A toy's free-running rear axle needs a bearing under its wooden back.

- The back is a pine strip 20 mm wide and 5 mm thick. The block meets its flat underside, which is the datum.
- Two 1.6 × 12 mm countersunk wood screws come down through the strip, 5 mm each side of the middle, and reach 7 mm below the datum.
- The axle is a plain 2 mm steel rod lying across the toy, 16.4 mm below the datum. It turns at up to about 120 rpm, dry.
- Collars on the rod run against the block's two side faces, which stand 20 mm apart.
- Worst load: 20 N upward on one wheel, 34.4 mm from the middle.
- Room: 20 mm along the toy and 8 mm below the axle.
- A child fits it with glue and a screwdriver. 30,000 a year.

At such low speed and load, a steel rod can run directly in wood, so the block is sawn from a pine batten and drilled. It is 20 mm high, 20 mm wide and 10 mm thick.

The cross hole is 2.4 mm, which gives the rod 0.4 mm of play, with a small lead-in at each mouth. It leaves 3.8 mm of wood before and behind, and 2.4 mm below. With 20 N on one wheel, the far end of the rod presses down with 20 × 24.4 / 20 = 24 N. Over two shear faces of 2.4 × 5 mm that is 1 MPa.

The same load tilts the block by 690 N mm. The 10 × 20 mm glue face sees 690 / 667 = 1 MPa at its edge, and the screws back it up. Two 1.1 mm pilot holes, 8 mm deep, guide the screws and keep them from splitting the block.

The part in build123d (millimetres):

```python
"""Axle block. X = 0 is the face that meets the strip, and X points down from it; Y runs across the toy and Z along it."""

from build123d import *

BASE = (Align.CENTER, Align.CENTER, Align.MIN)
LEAD_IN = 0.3
SPINE_W = 20.0
BLOCK_L, BLOCK_T, BLOCK_HOLE, BLOCK_HOLE_AT = 20.0, 10.0, 2.4, 16.4
WOOD_SCREW_PITCH = 10.0
WOOD_PILOT_D = 1.1
WOOD_PILOT_L = 8.0


def make_head_block():
    with BuildPart() as block:
        Box(BLOCK_L, SPINE_W, BLOCK_T, align=(Align.MIN, Align.CENTER, Align.CENTER))
        with Locations(Plane.XZ * Pos(BLOCK_HOLE_AT, 0)):
            add(bore(BLOCK_HOLE, -SPINE_W / 2, SPINE_W / 2), mode=Mode.SUBTRACT)
    return block.part


def bore(diameter, z0, z1, blind=False):
    """The room of a bore along Z, with a lead-in at z0 and, unless it is blind, at z1."""
    radius, lead = diameter / 2, LEAD_IN if z1 > z0 else -LEAD_IN
    far_end = [(radius, z1)] if blind else [(radius, z1 - lead), (radius + LEAD_IN, z1)]
    with BuildPart() as room:
        with BuildSketch(Plane.XZ):
            Polygon((0, z0), (radius + LEAD_IN, z0), (radius, z0 + lead), *far_end, (0, z1), align=None)
        revolve(axis=Axis.Z)
    return room.part


with BuildPart() as block:
    add(make_head_block())
    # Pilot holes
    with Locations(Plane.YZ), GridLocations(WOOD_SCREW_PITCH, 0, 2, 1):
        Cylinder(WOOD_PILOT_D / 2, WOOD_PILOT_L, align=BASE, mode=Mode.SUBTRACT)

result = block.part
```
